Under a palletizing robot's wrist hangs a flat welded frame, to which grippers are screwed. Four equal members run across it. Sizes are from the wrist's axis.

- Member centres: 110 and 232 mm to each side.
- End members: 50 mm high, their inner faces 370 mm apart. The four butt against them and are welded all round.
- Centre plate: 170 mm wide and 190 long, welded between the inner two.
- Gripper pads: 72 mm wide, welded between each inner and outer member, centred 120 mm fore and aft.
- The arm's underside passes 8 mm above the frame.
- Load: 120 kg in all; an off-centre gripper may put most of it near one end of one member.
- Low mass matters, as the frame is lifted and swung on every cycle.
- 240 a year.

Light and stiff for its weight means a hollow section. I take square tube, 50 mm with a 3 mm wall and 6 mm corners, in S235. It is as high as the end members, so the frame is flush above and below. Its flat sides meet the centre plate and the pads squarely: at 110 and 232 mm, tubes 50 wide leave exactly the 170 and 72 mm that these need.

As a simple check, take the whole 1,180 N at one end of one inner bar, 90 mm beyond the centre plate. That is 106 N m on about 7,800 mm³, or 14 MPa.

Each bar is sawn square to 370 mm, with no other work on its ends. The end members close both of them, so a 6 mm hole in the middle of the underside lets hot air out while the last seam is welded.

The model, in build123d:

```python
"""Frame bar. The origin is not the wrist's axis: the bar runs along x from one end at x = 0, centred on y = 0, with its underside on z = 0."""

from typing import NamedTuple
from build123d import *

UP = (0, 0, 1)
DOWN = (0, 0, -1)
STAND, HANG = (Align.CENTER, Align.CENTER, Align.MIN), (Align.CENTER, Align.CENTER, Align.MAX)
DRILL_POINT = 0.3  # length of a 118 degree point, in diameters
RUN_OUT = 3  # pitches of core hole under a blind thread
LEAD_IN = 0.5


class Holes(NamedTuple):
    """Like holes: the points where the tool enters, and the way it goes."""

    at: list
    d: float
    depth: float
    way: tuple = DOWN
    seat: tuple = ()
    pitch: float = 0
    reamed: bool = False
    blind: bool = False

    @property
    def core(self):
        return round(self.d - self.pitch, 1)


VENT_D = 6
FRAME_TUBE = 50
FRAME_WALL = 3
FRAME_R = 6
FRAME_L = 470
FRAME_BAR_L = FRAME_L - 2 * FRAME_TUBE
FRAME_BAR_HOLES = [Holes([(FRAME_BAR_L / 2, 0, 0)], VENT_D, FRAME_WALL, UP)]


def drill(*rows):
    """Cuts rows of holes into the part that is being built."""
    for row in rows:
        mouths = [Plane(p, z_dir=-Vector(row.way)) for p in row.at]
        with Locations(*mouths):
            Cylinder(row.d / 2, row.depth, align=HANG, mode=Mode.SUBTRACT)
            if row.seat:
                Cylinder(row.seat[0] / 2, row.seat[1], align=HANG, mode=Mode.SUBTRACT)
            if row.reamed:
                Cone(row.d / 2, row.d / 2 + LEAD_IN, LEAD_IN, align=HANG, mode=Mode.SUBTRACT)
        if row.blind:
            core, depth = row.core, row.depth + RUN_OUT * row.pitch
            with Locations(*[m.offset(-depth) for m in mouths]):
                Cylinder(core / 2, depth, align=STAND, mode=Mode.SUBTRACT)
                Cone(0, core / 2, DRILL_POINT * core, align=HANG, mode=Mode.SUBTRACT)


def between(xs, ys, radius=0):
    """A rectangle from one corner to the other, in the sketch that is being drawn."""
    with Locations((sum(xs) / 2, sum(ys) / 2)):
        if radius:
            RectangleRounded(xs[1] - xs[0], ys[1] - ys[0], radius)
        else:
            Rectangle(xs[1] - xs[0], ys[1] - ys[0])


length = FRAME_BAR_L
width = FRAME_TUBE
height = FRAME_TUBE
holes = FRAME_BAR_HOLES
wall = FRAME_WALL
radius = FRAME_R

with BuildPart() as piece:
    with BuildSketch(Plane.YZ):
        between((-width / 2, width / 2), (0, height), radius)
        if wall:
            with Locations((0, height / 2)):
                RectangleRounded(width - 2 * wall, height - 2 * wall, radius - wall, mode=Mode.SUBTRACT)
    extrude(amount=length)
    drill(*holes)

result = piece.part
```
